Turns a dial's rotation into cutting height on a robot mower. Datum: the cam's axis, z from the chassis datum.

- Stands on a pillar at z 117, with a 14 mm pin rising 8 mm.
- Upper bearing: 16.3 mm bore, z 200 to 212, in a roof whose underside is z 200. A 15 x 2 mm O-ring in an 18.55 mm seat follows at z 223 to 225.
- The dial's hexagon socket, 11.2 mm across flats, starts at z 226 and is 10.5 deep.
- Follower of the cutter: 3.4 mm wide, round-nosed, 24 mm from the axis on +y. It presses down with 10 N and must move from z 130 to 170 within 288°.
- Nine settings, held by a 6 mm ball pushed up with 6.4 N, 30.5 mm from the axis on −y.
- A hand may twist with 3 N m at either end.
- Room: 40 mm radius.
- No side slides; 30,000 a year.

Forty millimetres in 288° is 50 mm per turn, a ramp of 18° at 24 mm radius. I make it the top edge of a round wall, 2.6 mm thick at its top, instead of a groove, so the mould opens along the axis. Acetal slides well under the follower.

Such a ramp doesn't lock: the cutter turns it with 10 x 50 / 2π = 80 N mm. Nine 4 mm holes in the base plate, 36° apart, catch the ball. Its 42° flank holds 6.4 x tan 42° x 30.5 = 176 N mm without any friction.

Where the ramp ends, the wall rises to z 177 and stops the follower at both ends. A twist of 3 N m pushes there with 125 N, along the wall and not across it.

The core is hollow, with walls of about 3 mm, and sits over the pillar's pin. Its shoulder ends 0.6 mm under the roof. A journal that tapers from 16 mm to 15.4 mm at the O-ring, and a tapered 11 mm hexagon follow.

The part in CadQuery (millimetres):

```python
"""Height cam."""

import math
import cadquery as cq

PIN_DRAFT = 0.6
FILLET = 1.5
CUT_TRAVEL = 20
DIAL_TURN = 144
DIAL_STEPS = 9
CUP_TOP = 179.5
FOLLOWER_T, FOLLOWER_Z = 3.4, 150
CAM_Z, CAM_R, RAMP_R, RAMP_W, CAM_PIN_D, CAM_JOURNAL_D, CAM_HEX, CAM_HEX_Z, CAM_TOP = 117, 35, 24, 2.6, 14, 16, 11, 226, 236
CAM_PLAY = 0.6  # under the roof of the upper bearing; the cutter's weight keeps the cam on its seat
LEAD = 360 * CUT_TRAVEL / DIAL_TURN
DETENT_R = 30.5
DETENT_HOLE = 4
DRUM_TOP = CUP_TOP + CUT_TRAVEL + 0.5


def lean(depth, draft=PIN_DRAFT):
    return abs(depth) * math.tan(math.radians(draft))


def polar(radius, angle):
    return radius * math.cos(math.radians(angle)), radius * math.sin(math.radians(angle))


def wedge(z, inset):
    """The plan of the stop at z, with its two flanks moved inward by inset."""
    tip = -RAMP_R * 0.18 - inset / math.sin(math.radians(180 - DIAL_TURN))
    x, y = polar(40, 450 - DIAL_TURN)
    return cq.Wire.makePolygon([(0, tip, z), (-x, tip + y, z), (x, tip + y, z)], close=True)


def turned(profile):
    """A section (radius, z) turned about the z axis."""
    return cq.Workplane("XZ").polyline(profile).close().revolve(360, (0, 0, 0), (0, 1, 0))


sweep_angle, base_top, stop_top = 2 * DIAL_TURN + 20, CAM_Z + 3, FOLLOWER_Z + CUT_TRAVEL + 7
slope = math.atan(LEAD / (2 * math.pi * (RAMP_R - RAMP_W / 2)))
start = FOLLOWER_Z - FOLLOWER_T / 2 * (1 / math.cos(slope) - 1) + LEAD * sweep_angle / 720
rise = LEAD * sweep_angle / 360
thick = lean(stop_top - base_top)

# the space over the ramp, less the stop
spirals = [
    cq.Wire.makeHelix(LEAD, rise, r, center=cq.Vector(0, 0, start - rise), lefthand=True).Edges()[0]
    for r in (RAMP_R - 5, RAMP_R + 5)
]
ramp = cq.Face.makeRuledSurface(*spirals)
over = cq.Workplane(obj=cq.Solid.extrudeLinear(ramp, cq.Vector(0, 0, 70)))
over = over.rotate((0, 0, 0), (0, 0, 1), 90 + sweep_angle / 2)
stop = cq.Solid.makeLoft([wedge(stop_top, 0.25), wedge(base_top, 0.25 - thick)], True)

cam = turned([
    (RAMP_R - RAMP_W / 2 - thick, base_top - 1),
    (RAMP_R + RAMP_W / 2 + thick, base_top - 1),
    (RAMP_R + RAMP_W / 2, stop_top),
    (RAMP_R - RAMP_W / 2, stop_top),
]).cut(over.cut(stop))

# base, drum and journal
cam = cam.union(turned([
    (0, CAM_Z),
    (CAM_R, CAM_Z),
    (CAM_R - 0.1, base_top),
    (10.2, base_top),
    (9.4, DRUM_TOP - CAM_PLAY),
    (CAM_JOURNAL_D / 2, DRUM_TOP - CAM_PLAY),
    (CAM_JOURNAL_D / 2 - 0.3, CAM_HEX_Z - 0.8),
    (CAM_JOURNAL_D / 2 - 0.7, CAM_HEX_Z),
    (0, CAM_HEX_Z),
]))
cam = (
    cam.edges("%CIRCLE")
    .filter(lambda e: abs(e.Center().z - base_top) < 1e-3 and e.radius() < DETENT_R)
    .fillet(FILLET)
)

# hexagon with a bevelled top
hexagon = (
    cq.Workplane("XY", origin=(0, 0, CAM_HEX_Z))
    .polygon(6, 2 * CAM_HEX / math.sqrt(3))
    .workplane(offset=CAM_TOP - CAM_HEX_Z)
    .polygon(6, 2 * (CAM_HEX - 2 * lean(CAM_TOP - CAM_HEX_Z)) / math.sqrt(3))
    .loft(ruled=True)
)
bevel = cq.Solid.makeCone(34.6 / 2, 34.6 / 2 - 12, 12, cq.Vector(0, 0, CAM_TOP - 12), cq.Vector(0, 0, 1))
cam = cam.union(hexagon.intersect(cq.Workplane(obj=bevel)))

# bore
cam = cam.cut(turned([
    (0, CAM_Z),
    (CAM_PIN_D / 2 + 0.7, CAM_Z),
    (CAM_PIN_D / 2 + 0.15, CAM_Z + 0.6),
    (6.3, DRUM_TOP - 5),
    (5.2, DRUM_TOP - 2),
    (4.9, CAM_HEX_Z - 4),
    (3, CAM_HEX_Z - 2),
    (2.8, CAM_TOP - 2.5),
    (0, CAM_TOP - 2.5),
]))

# detent holes
cam = cam.cut(
    cq.Workplane("XY", origin=(0, 0, CAM_Z))
    .polarArray(DETENT_R, -DIAL_TURN - 90, 2 * DIAL_TURN, DIAL_STEPS)
    .circle(DETENT_HOLE / 2)
    .extrude(base_top - CAM_Z)
)

result = cam
```
